In front of each rubber seal on a ball bearing we want a turning shield that throws off chaff and water at 1,500 r/min, both ways.

Call the outer ring's end face z = 0, outward positive. The shield turns inside that still ring's 78 mm mouth and shouldn't stand out of it near the rim. The seal's rubber face is at z = -1.2.

It's carried by the inner ring, which offers a ground seat of 58.6 mm from a shoulder at z = -1.4 to z = 1.1, then tapers to 58.5 at z = 1.6. The shoulder is 59.8 across, and the rubber lip runs just behind it, so nothing may stand above that diameter there. Set screws start at z = 7.2. It has to stay put without a fastener, through vibration and wet. 60,000 a year, and cheap.

A stepped disc of 0.6 mm DC01 strip does the whole job: blanked, pressed, its hole flanged to a collar, then zinc-plated against the wet.

The rim is 77 mm across and flush with the ring's face, leaving a 0.5 mm gap to the mouth and 0.6 mm to the rubber. If the disc ran flat to the hole, the collar could be only 1.4 mm long. A 1.6 mm step outward makes it 3 mm, up to the shoulder.

The collar's bore is 58.52 mm, 0.08 tight. That stretches it to about 0.08 / 58.6 × 210,000 = 290 MPa, which relies on the steel having hardened as it was flanged. With 2.1 mm of straight collar and a friction of 0.1, it takes roughly 230 N to push off; that is to be tested. Once fitted, the collar measures 58.6 + 2 × 0.6 = 59.8 mm outside, flush with the shoulder, so the lip meets no edge.

The part in FreeCAD (millimetres):

```python
"""Flinger. Stepped disc, its outer face flush with the outer ring at z = 0; the collar points to the balls and ends on the land's shoulder."""

import math

import FreeCAD as App
import Part
from FreeCAD import Vector

LAND_Z = 9.6
COLLAR_SEAT_D = 58.6
COLLAR_FIT = 0.08
OUTER_W = 22
FLINGER_D, STEP_D, STEP_TOP_D, STEP_H = 77, 71, 67.5, 1.6
FLINGER_T, FLINGER_BEND = 0.6, 0.3  # the collar lies flush with the land, out of the lip's way
FACE_Z = OUTER_W / 2
COLLAR_BORE, COLLAR_L = COLLAR_SEAT_D - COLLAR_FIT, FACE_Z + STEP_H - LAND_Z

collar, low = (COLLAR_BORE + FLINGER_T) / 2, -FLINGER_T / 2
bend = FLINGER_BEND + FLINGER_T / 2
slope = math.atan2(STEP_H, (STEP_D - STEP_TOP_D) / 2)


def sheet_side(d):
    """Edges of one side of the sheet, d above its middle line, from the collar's end to the rim."""
    shift = d * math.tan(slope / 2)
    points = [
        Vector(collar - d, 0, STEP_H - COLLAR_L),
        Vector(collar - d, 0, low + STEP_H + d),
        Vector(STEP_TOP_D / 2 + shift, 0, low + STEP_H + d),
        Vector(STEP_D / 2 + shift, 0, low + d),
        Vector(FLINGER_D / 2, 0, low + d),
    ]
    radii = [bend + d, bend + d, bend - d]
    edges = []
    start = points[0]
    for before, corner, after, radius in zip(points, points[1:], points[2:], radii):
        u = (before - corner).normalize()
        v = (after - corner).normalize()
        inward = (u + v).normalize()
        half = u.getAngle(v) / 2
        p = corner + u * (radius / math.tan(half))
        q = corner + v * (radius / math.tan(half))
        middle = corner + inward * (radius / math.sin(half) - radius)
        edges.append(Part.LineSegment(start, p).toShape())
        edges.append(Part.Arc(p, middle, q).toShape())
        start = q
    edges.append(Part.LineSegment(start, points[-1]).toShape())
    return edges


upper, lower = sheet_side(FLINGER_T / 2), sheet_side(-FLINGER_T / 2)
collar_end = Part.LineSegment(lower[0].Vertexes[0].Point, upper[0].Vertexes[0].Point).toShape()
rim = Part.LineSegment(upper[-1].Vertexes[-1].Point, lower[-1].Vertexes[-1].Point).toShape()

profile = Part.Face(Part.Wire(upper + [rim] + lower[::-1] + [collar_end]))
flinger = profile.revolve(Vector(0, 0, 0), Vector(0, 0, 1), 360)

result = flinger
Part.show(result)
```
